Installers build their controls on this plate at the bench, then put it into a wall box through the door. It carries 15 kg, on rails that they drill and screw on themselves. Volume: 4,000 a year.

From the centre of the box's back: four M8 studs stand on 180 x 270 mm. The plate is clamped on each between two serrated flange nuts, 17.9 mm across the flange, 15 mm off the back. The studs are welded by hand, so allow for their position. Those nuts are also the plate's only earth connection.

The door opening is 230 x 350 mm. Four M8 wall bolts sit on 208 x 328 mm, and they are tightened from the front with the plate already in place, using a socket up to 20 mm across.

Leave a full clear rectangle of at least 200 x 220 mm. The box is sealed, and the plate stays dry.

The earth connection decides the surface. Paint would insulate the nuts, so the plate is bare galvanised DX51D, which needs no coating in a dry box. At 2 mm it gives the installer's screws some thread. It is a flat laser-cut blank with no bends.

The outline is 220 x 340 mm and passes the opening with 5 mm on every side. A plain rectangle of that size would cover the wall bolts, so the corners are notched. The notch edges stand 13 mm from each bolt's axis, which lets a 20 mm socket past. Between the upper and lower nuts a full 220 x 252 mm stays clear.

Stud holes are 10 mm, so each stud may be 1 mm out in any direction, and the 17.9 mm flanges still bear all round. All corners have a 5 mm radius, which spares hands and paint on the way in.

CAD program (build123d, mm):

```python
"""Inner panel."""

from build123d import *

WIDTH = 280
HEIGHT = 400
WALL_INSET = 36
WALL_PITCH = (WIDTH - 2 * WALL_INSET, HEIGHT - 2 * WALL_INSET)
PANEL_W, PANEL_H, PANEL_T, PANEL_CORNER, PANEL_HOLE = 220, 340, 2, 5, 10
SOCKET_ROOM = 13  # from each wall bolt to the panel's notched corner
STUD_PITCH = (180, 270)

with BuildPart() as panel:
    with BuildSketch() as plate:
        Rectangle(PANEL_W, WALL_PITCH[1] - 2 * SOCKET_ROOM)
        Rectangle(WALL_PITCH[0] - 2 * SOCKET_ROOM, PANEL_H)
        fillet(plate.vertices(), PANEL_CORNER)
        with GridLocations(*STUD_PITCH, 2, 2):
            Circle(PANEL_HOLE / 2, mode=Mode.SUBTRACT)
    extrude(amount=PANEL_T)

result = panel.part
```
